I need the clamp that holds a drone's arm tubes at their roots. There are two on each of eight arms, so 800 a year, and one design should do for all.

The arms lie between two flat plates with 49 mm between their inner faces. The tube is carbon, 22 mm h9. Its axis is 12.5 mm from the lower plate on four arms, and 12.5 mm from the upper plate on the others. M3 bolts run through both plates, 13.5 mm to each side of the tube's axis.

A crossing tube, also 22 mm, has its axis 24 mm from the clamp's middle, measured along the arm. The plates are 46 mm wide here. A rotor lifts with 52 N at 529 mm beyond the middle of the outer clamp, and the inner clamp is 121 mm further in. That puts 279 N on the outer one.

One block can grip the tube and also space the plates, so the same two bolts do both jobs. It is 49 mm tall, 34 wide and 5 thick, with the bore 12.5 mm from one end. Turned over, it suits the arms at the other level.

The bore is 22.1 mm, with 0.5 mm chamfers so the carbon tube enters without fraying. A 1.5 mm slit on one side lets the bolt there close it.

The bolt holes are 3.4 mm for the first half of their depth and 3.2 mm below, which leaves only 0.85 mm of wall beside the bore. That thin wall is why I choose 7075-T6, milled from plate. A 20 × 20 mm window in the tall side saves about 5 g a clamp, 85 g on the aircraft.

CAD program (OpenSCAD, mm):

```openscad
// Root clamp.

$fn = 96;

SIDE_Z = 628;
END_Z = 652;
ARM_D = 22;
CLAMP_W = 34;
CLAMP_RISE = 12.5;
CLAMP_SLIT = 1.5;
CLAMP_BOLT = 13.5;
CLAMP_BORE = 22.1;
CLAMP_LEAD_IN = 0.5;
ROOT_CLAMP_T = 5;
TALL_RISE = CLAMP_RISE + END_Z - SIDE_Z;
TALL_WINDOW = [20, 20, 5];  // width, height, corner radius
M3_CLEAR = 3.4;
M3_CLOSE = 3.2;
SIGNS = [-1, 1];

CORNER_R = 0.5;
eps = 0.01;

rise = TALL_RISE;
thick = ROOT_CLAMP_T;
window = TALL_WINDOW;

module rounded_rectangle(w, h, r) {
    offset(r = r)
        square([w - 2 * r, h - 2 * r], center = true);
}

module profile() {
    difference() {
        translate([0, (rise - CLAMP_RISE) / 2])
            rounded_rectangle(CLAMP_W, rise + CLAMP_RISE, CORNER_R);
        translate([0, (rise + ARM_D / 2) / 2])
            rounded_rectangle(window[0], window[1], window[2]);
    }
}

// Bore with a lead-in chamfer at both ends
module bore() {
    r = CLAMP_BORE / 2;
    h = thick / 2;
    c = CLAMP_LEAD_IN;
    rotate_extrude()
        polygon([
            [0, -h - eps],
            [r + c + eps, -h - eps],
            [r, -h + c],
            [r, h - c],
            [r + c + eps, h + eps],
            [0, h + eps]
        ]);
}

// Bolt hole down from the top edge: clearance for half the height, then close fit
module bolt_hole() {
    length = rise + CLAMP_RISE;
    rotate([90, 0, 0]) {
        translate([0, 0, -eps])
            cylinder(d = M3_CLEAR, h = length / 2 + eps);
        cylinder(d = M3_CLOSE, h = length + eps);
    }
}

difference() {
    linear_extrude(height = thick, center = true)
        profile();
    bore();
    translate([0, -CLAMP_SLIT / 2, -thick / 2 - eps])
        cube([CLAMP_W, CLAMP_SLIT, thick + 2 * eps]);
    for (s = SIGNS)
        translate([s * CLAMP_BOLT, rise, 0])
            bolt_hole();
}
```
